A toy's gearbox needs two reductions of 4.4 to 1, one after the other. Both should use the same part. Heights are from the gearbox floor; module 0.5, pressure angle 20°.
- Each turns on a fixed 2 mm steel pin. The pins stand 13.65 mm apart, and 11.95 mm from the nearest wall.
- The first is driven by a 10-tooth motor pinion with a profile shift of 0.3 modules, 13.65 mm away, between 7.3 and 10.9 mm. It has from 4.0 to 10.55 mm of height.
- The second has from 0 to 6.55 mm. It drives a 14-tooth gear, 6.15 mm away, between 0.1 and 3.2 mm.
- Speeds are about 2,400 and 540 rpm, greased.
- The second passes on 7 mN·m in use and 38 mN·m at stall.

Each gear is a 44-tooth wheel on top of a 10-tooth pinion, moulded as one piece in acetal, which runs on steel with little wear.

The pinion's length makes one shape fit both places. At 4.3 mm it lifts the second gear's wheel 1.2 mm clear of the 14-tooth gear. On the first it reaches down to that wheel and keeps its own wheel 2 mm above it. The wheels are 2 mm thick, so the whole is 6.3 mm high and has 0.25 mm of end play.

The pinion has a profile shift of 0.3 modules, which thickens its feet and matches both centre distances. At stall the second pinion's teeth carry 38 / 2.5 = 15 N, about 47 MPa at the foot, which acetal bears for short spells. The bore is 2.15 mm, free on the pin.

The part in CadQuery (millimetres):

```python
"""Compound gear. A pinion under a wheel; it runs free on its pin.
z = 0 is the pinion's lower end: 4.1 mm above the gearbox floor for the first gear, 0.1 mm for the second."""

import math
import cadquery as cq

RUNNING = 2.15
MODULE, PRESSURE, SHIFT, ADDENDUM, THINNING = 0.5, 20, 0.3, 0.88, 0.05
PINION_TEETH = 10
WHEEL_TEETH = 44
HALF_TOOTH = 180 / PINION_TEETH
GEAR_W = 2
STEP_W = 4.3


def polar(radius, degrees):
    return radius * math.cos(math.radians(degrees)), radius * math.sin(math.radians(degrees))


def half_tooth(teeth, shift, radius):
    """Half the angle that an involute tooth takes at this radius, in degrees."""
    def involute(angle):
        return math.tan(angle) - angle
    pitch, pressure = MODULE * teeth / 2, math.radians(PRESSURE)
    base, thick = pitch * math.cos(pressure), MODULE * (math.pi / 2 + 2 * shift * math.tan(pressure)) - THINNING
    return math.degrees(thick / (2 * pitch) + involute(pressure) - involute(math.acos(min(base / radius, 1))))


def spur_gear(teeth, width, shift=0):
    """A spur gear with a tooth on +x."""
    pitch = MODULE * teeth / 2
    root, tip = pitch + MODULE * (shift - 1.2), pitch + MODULE * (shift + ADDENDUM)
    start = max(pitch * math.cos(math.radians(PRESSURE)), root + 0.1)
    flank = [(r, half_tooth(teeth, shift, r)) for r in (start, (start + tip) / 2, tip)]
    foot = flank[0][1] + math.degrees(0.03 / root)
    outline = cq.Workplane("XY").moveTo(*polar(root, -foot))
    for k in range(teeth):
        turn = 360 * k / teeth
        rising, falling = [polar(r, turn - a) for r, a in flank], [polar(r, turn + a) for r, a in flank[::-1]]
        if k > 0:
            outline = outline.lineTo(*polar(root, turn - foot))
        outline = (
            outline.lineTo(*rising[0])
            .threePointArc(rising[1], rising[2])
            .lineTo(*falling[0])
            .threePointArc(falling[1], falling[2])
            .lineTo(*polar(root, turn + foot))
        )
    return outline.close().extrude(width)


def bore(diameter, length):
    """A bore with a lead-in at both ends."""
    r = diameter / 2
    profile = [(0, 0), (r + 0.2, 0), (r, 0.3), (r, length - 0.3), (r + 0.2, length), (0, length)]
    return cq.Workplane("XZ").polyline(profile).close().revolve(360, (0, 0, 0), (0, 1, 0))


pinion = spur_gear(PINION_TEETH, STEP_W, SHIFT)
wheel = (
    spur_gear(WHEEL_TEETH, GEAR_W)
    .rotate((0, 0, 0), (0, 0, 1), -HALF_TOOTH)
    .translate((0, 0, STEP_W))
)

result = pinion.union(wheel).cut(bore(RUNNING, STEP_W + GEAR_W))
```
